The rear of a robot's shoulder joint needs a removable cover. Behind it sits the drive board, whose transistors must lose 12 W through this part.

Datum: the housing's rear face on the joint's axis, with heights outward.

- Housing: 168 mm outside, 144 mm bore, four blind M3 threads on 151 mm.
- Gasket: silicone, 1 mm thick, to be squeezed to 0.85 mm.
- Heat block: its top is at 8.5 mm, centred 31.5 mm off the axis. It carries a soft thermal pad, 40 × 20 mm and 2 mm thick, to be squeezed to 1.5 mm.
- Cable loops rise to about 6 mm above the datum.
- Outdoors: rain, knocks, air up to 35 °C.
- It is opened for every repair of the joint.
- 200 a year.

Heat rules out a plastic lid, so I turn this one from 6061 bar. The pad costs 0.0015 / (6 × 0.0008) = 0.31 K/W, or about 4 K at 12 W. The aluminium then spreads the heat over the whole cap.

The pad's squeeze fixes the inner floor at 10 mm above the housing's face, which also clears the cable loops. The floor is 2 mm thick and flat, so that the pad touches all over.

Round it the rim stays solid from 141 to 168 mm, to press evenly on the gasket and to take four countersunk M3 screws. A spigot of 143.9 mm, 2.5 mm long, centres the cap in the housing's bore while the screws go in.

The outer edge is rounded by 7 mm, so that a knock slides off and nothing catches on it. The screw heads reach 1.9 mm over this rounding. In countersinks of their own 6.72 mm they would be flush with the flat face, but their edge would stand up to 0.25 mm proud of the rounding. So the countersinks are 7.32 mm wide, which sinks the heads 0.3 mm below the flat face and leaves nothing to catch on.

CAD program (CadQuery, mm):

```python
"""Large cap."""

import cadquery as cq

BARREL = 168
CAP = 12
CAP_R = 7
REAR_BORE = 144
GASKET_GAP = 0.85
CAP_WALL = 2
CAP_SINK = 0.3  # how far the screw heads lie below the flat face, as they reach over its rounding
CAP_PCD = REAR_BORE + 7
CLEAR = 3.4
SUNK = 6.72  # heads of ISO 10642
SPIGOT_H = 2.5


def make_cap():
    """The cap's rim lies on z = 0, and its spigot points up."""
    high, inner = CAP - GASKET_GAP, REAR_BORE - 3
    hollow = (
        cq.Workplane("XY", origin=(0, 0, CAP_WALL - high))
        .circle(inner / 2)
        .extrude(SPIGOT_H + high - CAP_WALL)
        .faces("<Z").edges().fillet(1)
    )
    return (
        cq.Workplane("XY", origin=(0, 0, -high))
        .circle(BARREL / 2)
        .extrude(high)
        .faces("<Z").edges().fillet(CAP_R)
        .faces(">Z").edges().chamfer(0.3)
        # spigot
        .faces(">Z").workplane(origin=(0, 0, 0))
        .circle((REAR_BORE - 0.1) / 2)
        .extrude(SPIGOT_H)
        .faces(">Z").edges().chamfer(0.3)
        .cut(hollow)
        # screw holes
        .faces("<Z").workplane(origin=(0, 0, 0))
        .polarArray(CAP_PCD / 2, 45, 360, 4)
        .cskHole(CLEAR, SUNK + 2 * CAP_SINK, 90)
    )


result = make_cap()
```
